The rear housing of a servo motor is open at the back for wiring and needs a lid that comes off for service. Take the housing's rear face and the motor axis as datum, rearward positive. The rim is about 2.7 mm wide. Its outline has flats 75 wide at x = ±61.1 and reaches y = ±57.6. In each corner a column holds an M3 thread, 9 deep, at (±56.8, ±33.3); the screws are countersunk, M3 x 12.

The joint must keep out coolant splash to IP65, and the lid must be earthed through the housing. Both are painted black outside; the housing's rim is left bare. Keep a space 50 mm across clear to 16 mm behind the datum, for a longer feedback unit later. Nothing may stand more than 30 mm behind it. We need 6,000 a year.

The lid carries almost no load, so sealing and the space behind the datum shape it. Die-cast A380 gives groove, lip, boss and countersinks in one shot, and the piece is used without machining.

The plate is 4.5 mm thick. A hollow boss, 66 mm across and 17 mm high with walls of about 3 mm, leaves 18.5 mm of depth over about 60 mm. Its sides lean 5° so that it leaves the die.

A 2 mm foam cord lies in a groove 1.35 mm deep, which squeezes it by a third; soft foam suits an as-cast face and four small screws. The groove passes inside the screws, so their holes need no seals. A lip 3 mm high follows the housing's inner wall with 0.3 to 0.5 mm play and places the lid. The cored screw holes taper to 3.4 mm at the joint, still clear of M3. Outside the groove a strip 1.1 mm wide bears on the housing's bare rim and earths the lid, so the lid's joint face must be masked when it is painted.

CAD program (CadQuery, mm):

```python
"""End cover. z = 0 is the face that lies on the housing, and +z points forward, into it: the brief's rearward is -z. Used as cast. The cord's groove runs round the foot of the lip."""

import math
import cadquery as cq

COVER_T = 4.5
CLEAR = {3: 3.4, 4: 4.5, 5: 5.5}
LOBE_X = 31
LOBE_Y = 48.5
LOBE_R = 9
HOLLOW_R = 9
VALLEY_R = 10
VALLEY_TURN = 25
BOX_TOP = 61  # from the axis to the flat at -x; the one at +x is its mirror image
BOX_W = 75
BOX_R = 2
HOUSING_GROW = (-0.15, 0.5, 0.1)  # draft of the housing: front, parting line, rear
BOSS_D = 66
BOSS_H = 17
BOSS_DRAFT = 5
BOSS_EDGE_R = 3
COVER_EDGE_R = 1.2
COVER_SCREW_X = 56.8
COVER_SCREW_Y = 33.3
COUNTERSINK_D = 6.9  # ISO 10642 M3
SPONGE_GROOVE = (1.9, 1.35)  # width, depth: it squeezes the cord by a third
SPONGE_BEND = 2
CAST_R = 1.5
ROOM_GROW = (-3.9, -2.6)  # the housing's inside: at its floor, at its rim
COLUMN = 4  # metal inside of each cover screw
LIP_PLAY = 0.3  # the cover's lip follows the housing's wall
LIP_T = 2
LIP_H = 3
BOSS_WALL = 3


def polar(radius, angle):
    return radius * math.cos(math.radians(angle)), radius * math.sin(math.radians(angle))


def lean(depth, angle):
    return depth * math.tan(math.radians(angle))


def four(x, y):
    return [(x, y), (-x, y), (-x, -y), (x, -y)]


def level(z):
    return cq.Workplane("XY", origin=(0, 0, z))


def rounded_outline(points):
    """A closed outline of (x, y) or (x, y, corner radius)."""
    outline = cq.Sketch().polygon([p[:2] for p in points + points[:1]])
    for x, y, radius in (p for p in points if len(p) > 2):
        outline = outline.reset().vertices(cq.selectors.NearestToPointSelector((x, y, 0))).fillet(radius)
    return outline.reset()


def half_section(points):
    """(radius, z), to be revolved."""
    return cq.Workplane("XZ").placeSketch(rounded_outline(points))


def discs(spots, d, z):
    return level(z).pushPoints(spots).circle(d / 2)


COVER_SPOTS = four(COVER_SCREW_X, COVER_SCREW_Y)


def rear_outline(grow=0, z=0):
    """A low crown between two lobes above and below; a box with a flat top at -x and at +x."""
    lobe, lobe_r, top = cq.Vector(LOBE_X, LOBE_Y), LOBE_R + grow, LOBE_Y + LOBE_R
    inward = cq.Vector(*polar(1, 90 + VALLEY_TURN))
    valley = lobe + inward * (LOBE_R + VALLEY_R)
    crown = cq.Vector(0, ((top + VALLEY_R) ** 2 - valley.Length**2) / (2 * (top + VALLEY_R - valley.y)))
    crown_end = valley + (crown - valley).normalized() * (VALLEY_R - grow)
    reach = (LOBE_X + LOBE_Y) / 2 + math.sqrt(((LOBE_R + HOLLOW_R) ** 2 - (LOBE_Y - LOBE_X) ** 2 / 2) / 2)
    turn = lobe + (cq.Vector(reach, reach) - lobe).normalized() * lobe_r
    lobe_end = lobe + inward * lobe_r
    side, height, corner = BOX_W / 2 + grow, BOX_TOP + grow, max(BOX_R + grow, 1)
    foot = (LOBE_Y + math.sqrt(lobe_r**2 - (side - LOBE_X) ** 2), side)
    # a quarter as (x, y, radius of the arc that leads there, 0 for a line)
    quarter = [
        (height, side - corner, 0),
        (height - corner, side, -corner),
        (*foot, 0),
        (turn.y, turn.x, -lobe_r),
        (turn.x, turn.y, HOLLOW_R - grow),
        (lobe_end.x, lobe_end.y, -lobe_r),
        (crown_end.x, crown_end.y, VALLEY_R - grow),
    ]
    half = quarter + [(-crown_end.x, crown_end.y, crown.y - top - grow)]
    half += [(-p[0], p[1], after[2]) for p, after in reversed(list(zip(quarter, quarter[1:])))]
    outline = level(z).moveTo(height, corner - side)
    for sign in (1, -1):
        for x, y, radius in half:
            end = (sign * x, sign * y)
            outline = outline.radiusArc(end, radius) if radius else outline.lineTo(*end)
    return outline.close().val()


def housing_room(grow, z):
    """The housing's inside, with a column for a cover screw in each corner."""
    spread = ROOM_GROW[1] - grow
    size = 8 * COLUMN + 2 * spread
    column = cq.Sketch().rect(size, size).vertices().fillet(COLUMN + spread).reset()
    room = (
        cq.Sketch()
        .face(rear_outline(grow))
        .push(four(COVER_SCREW_X + 3 * COLUMN, COVER_SCREW_Y + 3 * COLUMN))
        .face(column, mode="s")
        .reset()
    )
    return room.faces().val().outerWire().translate(cq.Vector(0, 0, z))


def sponge_path(grow, z):
    """The line of the cover's cord, on the housing's rim and inside of the screws."""
    path = housing_room(ROOM_GROW[1] - LIP_PLAY + SPONGE_GROOVE[0] / 2, 0)
    # the sharp corners, where the columns meet the wall
    corners = [
        v for v in path.Vertices()
        if 3.6 < math.hypot(abs(v.X) - COVER_SCREW_X, abs(v.Y) - COVER_SCREW_Y) < 6
    ]
    return path.fillet2D(SPONGE_BEND, corners).offset2D(grow, "arc")[0].translate(cq.Vector(0, 0, z))


def loft(*outlines):
    return cq.Workplane(obj=cq.Solid.makeLoft(list(outlines), True))


boss, crown = BOSS_D / 2, -COVER_T - BOSS_H
half, floor, lip = SPONGE_GROOVE[0] / 2, -SPONGE_GROOVE[1], ROOM_GROW[1] - LIP_PLAY - LIP_T
foot = boss + lean(BOSS_H, BOSS_DRAFT)

boss_outside = half_section(
    [(0, -1), (foot + 4, -1), (foot + 4, -COVER_T), (foot, -COVER_T, 2), (boss, crown, BOSS_EDGE_R), (0, crown)]
).revolve(360, (0, 0, 0), (0, 1, 0))
boss_inside = half_section(
    [
        (0, 1),
        (foot + 4, 1),
        (foot + 4, 0),
        (foot - BOSS_WALL + 0.3, 0, 3),
        (boss - BOSS_WALL + 0.3, crown + BOSS_WALL, CAST_R),
        (0, crown + BOSS_WALL),
    ]
).revolve(360, (0, 0, 0), (0, 1, 0))

cover = (
    loft(rear_outline(HOUSING_GROW[2], 0), rear_outline(HOUSING_GROW[2] - 0.2, -COVER_T))
    .faces("<Z")
    .edges()
    .fillet(COVER_EDGE_R)
    .union(boss_outside)
    .cut(loft(sponge_path(half - 0.1, floor), sponge_path(half, 0)))
    .union(loft(sponge_path(0.1 - half, floor), sponge_path(-0.3 - half, LIP_H)))
    .cut(loft(housing_room(lip - 0.2, 0), housing_room(lip, LIP_H)))
    .cut(boss_inside)
    .cut(discs(COVER_SPOTS, COUNTERSINK_D, -COVER_T).extrude((COUNTERSINK_D - CLEAR[3]) / 2, taper=45))
    # the cored holes have their clearance size at the narrow end
    .cut(discs(COVER_SPOTS, CLEAR[3] + 2 * lean(COVER_T, 3), -COVER_T).extrude(COVER_T, taper=3))
)

result = cover
```
